We need the fixed pin on which an intermediate gear turns in the side gearbox of a pipe crawler. Take the floor of the gear room as zero, outward positive.

- The aluminium body has an 8 H7 bore from 0 down to −7.2 mm.
- The aluminium side plate has an 8 H7 bore from +8.3 to +13.5 mm. The plate must come off by hand and leave the pin in the body.
- The gear's sintered bronze bush lies from +0.1 to +8.1 mm. Its bore is 8 H7 once fitted.

Both meshes push the same way, with up to 480 N together, and reverse with the drive. The gear turns at about 40 rpm in grease, in a sealed room. 800 pins a year.

One pin needs two fits on a nominal 8 mm: tight in the body, running in the bush. I grind the inner end to 8.03 mm, an s6 press fit, and the rest to 7.98 mm, f7. The bush then has 0.013 to 0.043 mm of play, and the side plate slides off the same diameter. The change lies 0.5 mm below the room's floor, so the tight part never reaches the bush.

The pin runs from −7 to +13 mm, 20 mm in all, and stays clear of the bottom of both bores. Held at both ends, it is lightly bent: 480 N at the middle of 8.3 mm gives 1 N m, or 20 MPa. Wear decides the material, so it is 42CrMo4, turned from bar, induction hardened and ground. Chamfers of 0.5 mm lead both ends in.

CAD program (CadQuery, mm):

```python
"""Idler pin. z counts outward from the crawler's middle; the floor of the gear room, zero in the brief, is at z = 33. The bush closes to 8 H7 in the idler, and runs with 0.013 to 0.043 of play."""

import cadquery as cq

BAY_X = 24
GEAR_X = 33
GEAR_W = 8
GEAR_FACE, IDLER_PIN_X = GEAR_X + GEAR_W, BAY_X + 2
IDLER_JOURNALS = [(8.03, IDLER_PIN_X, GEAR_X - 0.5), (7.98, GEAR_X - 0.5, GEAR_FACE + 5)]  # s6 in the body, f7 in the bush

(seat, start, step), (journal, _, end) = IDLER_JOURNALS

result = (
    cq.Workplane("XZ")
    .polyline([(0, start), (seat / 2, start), (seat / 2, step - 0.5), (journal / 2, step), (journal / 2, end), (0, end)])
    .close()
    .revolve(360, (0, 0), (0, 1))
    .faces("<Z or >Z")
    .edges()
    .chamfer(0.5)
)
```
